Between the fixed nose of a robot's wrist and its turning tool flange, the end of a gear unit lies open with its screw heads. A ring must close this place and give the wrist's end stops something to strike.

Datum: the nose's end face, with distances toward the tool.
- The nose is 60 mm across, and so is the flange, whose turning face lies at 13.5 mm.
- The gear unit's fixed housing is a cylinder 55 mm across, up to 8.5 mm.
- Six screw heads stand on its end up to 11.5 mm and reach 54.5 mm across.
- At each end of the wrist's swing a 10 mm rubber buffer strikes the ring from outside, centred at 7.5 mm, with up to about 620 N.
- No screws may show.
- Cleanroom, alcohol wiping; 400 a year.

The ring continues the nose's 60 mm outside, so no step gathers dirt. Its bore is 55.04 mm, which slides over the housing with a thin film for adhesive. Bonding leaves no screws to clean round, and the bore also clears the screw heads.

It is 13.2 mm long. It seats on the nose and stops 0.3 mm short of the turning flange; even 0.12 mm of paint on that end leaves a running gap.

The wall is about 2.5 mm thick. For the first 8.5 mm it lies on the housing, which backs up most of the buffer's blow. Beyond that point the ring relies on its own stiffness, which favours metal over plastic.

6061-T6 tube is bored and turned, parted off, and finished on the outer end. The bore has a 0.4 mm lead-in. Tumbling takes off the burrs before the ring is painted black, with the bore masked for the bond. The end that seats on the nose is masked too, since paint there would push the ring toward the flange.

The model, in FreeCAD:

```python
"""Nose band. The nose's end face, the brief's datum, lies at z = 52.5, and z runs toward the tool."""

import FreeCAD as App
import Part
from FreeCAD import Vector

NOSE_D, BAND_X = 60, 52.5
A6_X = 66  # output face
A6_REDUCER_D = 55
BOND = 0.04  # play of a bonded seat
CHAMFER = 0.4

inner = (A6_REDUCER_D + BOND) / 2
outer = NOSE_D / 2
top = A6_X - 0.3

NOSE_BAND = [
    Vector(inner, 0, BAND_X + CHAMFER),
    Vector(inner + CHAMFER, 0, BAND_X),
    Vector(outer, 0, BAND_X),
    Vector(outer, 0, top),
    Vector(inner, 0, top),
]
profile = Part.Face(Part.makePolygon(NOSE_BAND + NOSE_BAND[:1]))

result = profile.revolve(Vector(0, 0, 0), Vector(0, 0, 1), 360)
Part.show(result)
```
